A robot's turret has a sheet cover in two halves. This piece closes the rear and top of the left half. 120 a year.

x runs forward from the turning axis, y to the left, z up from the floor. Inner faces follow this line in x and z: (−455, 1,098), (−521, 1,182), (−521, 1,764), (−433, 2,028), (−56, 2,028). The half's side panel joins it along y 301, and a front piece joins it at x −56. The right half meets it at y −50, and has M5 threads behind the joint at y −38: at z 1,225 and 1,740 on the upright face, and at z 1,812 on the slope above.

An arm swings out through the top. Above z 1,846, leave everything within 175 mm of the middle open. It carries no load beyond a knock or a leaning hand. Dusty hall.

The line has four straight runs, so one strip of sheet with three bends covers it: 38 degrees under the upright face, 18 above it and 72 at the top. I use 1.5 mm DC01, laser-cut and bent with a 2 mm inside radius. It bends cleanly, and it is thick enough to weld to the side panel and grind. One strip also saves three welded seams.

The upright face and the lower slope run the full width, to y −49.5. That keeps half a millimetre back from the joint line, so the two halves don't fight. The upper slope is cut back to y 175 above z 1,846, and the top run is only a strip from 175 to 301, which leaves the arm its opening.

Three 6.5 mm holes meet the M5 threads. The extra room takes up what welding does to either half.

CAD program (CadQuery, mm):

```python
"""Left rear band."""

import math
import cadquery as cq

CLEAR = {3: 3.4, 4: 4.5, 5: 5.5, 6: 6.6, 8: 9, 10: 11, 12: 13.5, 16: 17.5}
DECK_Z = 1098
COVER_T = 1.5
COVER_RIM_Y = 301
RIM = dict(b=(-56, 2028), a=(-433, 2028), h=(-521, 1764), g=(-521, 1182), f=(-455, DECK_Z))
SLOT_WIDE = 175
SLOT_REAR_Z = 1846
SEAM_Y = 50
SEAM_SCREW = 12
REAR_SEAM_SCREWS = (1225, 1740)
TAB_SCREW = 1812


def outward(p, q):
    length = math.dist(p, q)
    return (p[1] - q[1]) / length, (q[0] - p[0]) / length


def folded(points, t, r, y0, y1):
    """Bent sheet from y0 to y1, from the XZ corners of its inner faces."""
    normals = [outward(p, q) for p, q in zip(points, points[1:])]
    outer = []
    for (x, z), m, n in zip(points, normals[:1] + normals, normals + normals[-1:]):
        k = t / (1 + m[0] * n[0] + m[1] * n[1])
        outer.append((x + k * (m[0] + n[0]), z + k * (m[1] + n[1])))
    sheet = (
        cq.Workplane("XZ", origin=(0, y0, 0))
        .polyline(points + outer[::-1])
        .close()
        .extrude(y0 - y1)
    )
    for corners, radius in ((points, r), (outer, r + t)):
        for x, z in corners[1:-1]:
            bend = cq.selectors.NearestToPointSelector((x, (y0 + y1) / 2, z))
            sheet = sheet.edges("|Y").edges(bend).fillet(radius)
    return sheet


def on_slope(a, b, z):
    p, q = RIM[a], RIM[b]
    return p[0] + (q[0] - p[0]) * (z - p[1]) / (q[1] - p[1]), z


seam = -SEAM_Y + 0.5
screw_y = -SEAM_Y + SEAM_SCREW
screw_d = CLEAR[5] + 1

# The full profile beside the slot, and the part that ends at the slot
band = folded([RIM[c] for c in "fghab"], COVER_T, 2, SLOT_WIDE, COVER_RIM_Y)
below_slot = [RIM[c] for c in "fgh"] + [on_slope("h", "a", SLOT_REAR_Z)]
band = band.union(folded(below_slot, COVER_T, 2, seam, SLOT_WIDE))

# Seam screws in the rear face
seam_holes = (
    cq.Workplane("YZ", origin=(RIM["g"][0], 0, 0))
    .pushPoints([(screw_y, z) for z in REAR_SEAM_SCREWS])
    .circle(screw_d / 2)
    .extrude(-COVER_T)
)

# A seam screw on the slope over the rear face
tab_x, tab_z = on_slope("a", "h", TAB_SCREW)
out_x, out_z = outward(RIM["h"], RIM["a"])
tab_hole = (
    cq.Workplane(cq.Plane(origin=(tab_x, screw_y, tab_z), xDir=(0, 1, 0), normal=(out_x, 0, out_z)))
    .circle(screw_d / 2)
    .extrude(COVER_T)
)

result = band.cut(seam_holes).cut(tab_hole)
```
